We need the part that a desk lock's bolt engages. It sits in the underside of a fixed hardwood edge, 16 mm deep from front to back; take the front of that edge as datum.

The bolt is round, 6 mm in diameter. It rises from the front at 55 degrees to the underside, its axis crosses that surface 7.3 mm behind the datum, and it reaches about 4 mm further along its axis. It can be a little off to either side. A 100 N tug on the locked flap presses the bolt forward with about 100 N.

The edge is in view when the desk is open, and the closing flap passes close below it, so nothing may stand proud. Indoor use, 300 a year.

The bolt would crush bare wood over time, so a metal plate takes its push. Because the bolt passes at 55 degrees, its 6 mm section becomes 6 / sin 55° = 7.3 mm long at the surface and shifts 1.6 mm further back through the plate. The slot is therefore 10 mm from front to back. Its 8 mm width leaves 1 mm on each side of the bolt.

The slot is centred in the 16 mm depth, which leaves 3 mm of metal in front. Taken as a bar across 8 mm, that sees 100 x 8 / 4 / 3.42 mm³ = 58 MPa, which brass carries.

The plate is 44 x 16 x 2.28 mm, to be let in flush. Two countersunk holes for 3 mm screws stand 30 mm apart, clear of the slot. Laser cutting suits 300 a year and needs no tool. The plate is tumbled and nickel-plated, since it is seen.

CAD program (FreeCAD, mm):

```python
"""Strike. The bolt enters its slot at the flap's slope and bears on the slot's front end.

Drawn upside down: the face that is seen from below lies at z = 0 and looks to +z.
The origin is the middle of that face, 8 mm behind the front of the hardwood edge.
"""

import FreeCAD as App
import Part
from FreeCAD import Vector

TOP_LIPPING = 16
BRASS_T = 2.28
STRIKE_L = 44  # let in flush under the top lipping
STRIKE_PITCH = 30
STRIKE_SLOT = (8, 10)
CLEAR = {3: 3.4, 4: 4.5}


def countersunk(body, points, screw):
    down = Vector(0, 0, -1)
    head_r = screw + 0.1
    for x, y in points:
        p = Vector(x, y, 0)
        body = body.cut(Part.makeCylinder(CLEAR[screw] / 2, BRASS_T, p, down))
        body = body.cut(Part.makeCone(head_r, 0, head_r, p, down))
    return body


def slot(width, length):
    r = width / 2
    s = length / 2 - r
    z = -BRASS_T
    a, b = Vector(r, s, z), Vector(-r, s, z)
    c, d = Vector(-r, -s, z), Vector(r, -s, z)
    wire = Part.Wire([
        Part.Arc(a, Vector(0, s + r, z), b).toShape(),
        Part.LineSegment(b, c).toShape(),
        Part.Arc(c, Vector(0, -s - r, z), d).toShape(),
        Part.LineSegment(d, a).toShape(),
    ])
    return Part.Face(wire).extrude(Vector(0, 0, BRASS_T))


plate = Part.makeBox(
    STRIKE_L, TOP_LIPPING, BRASS_T, Vector(-STRIKE_L / 2, -TOP_LIPPING / 2, -BRASS_T)
)
plate = plate.makeFillet(1, [e for e in plate.Edges if e.BoundBox.ZLength > BRASS_T / 2])
plate = plate.cut(slot(*STRIKE_SLOT))

result = countersunk(plate, [(-STRIKE_PITCH / 2, 0), (STRIKE_PITCH / 2, 0)], 3)
Part.show(result)
```
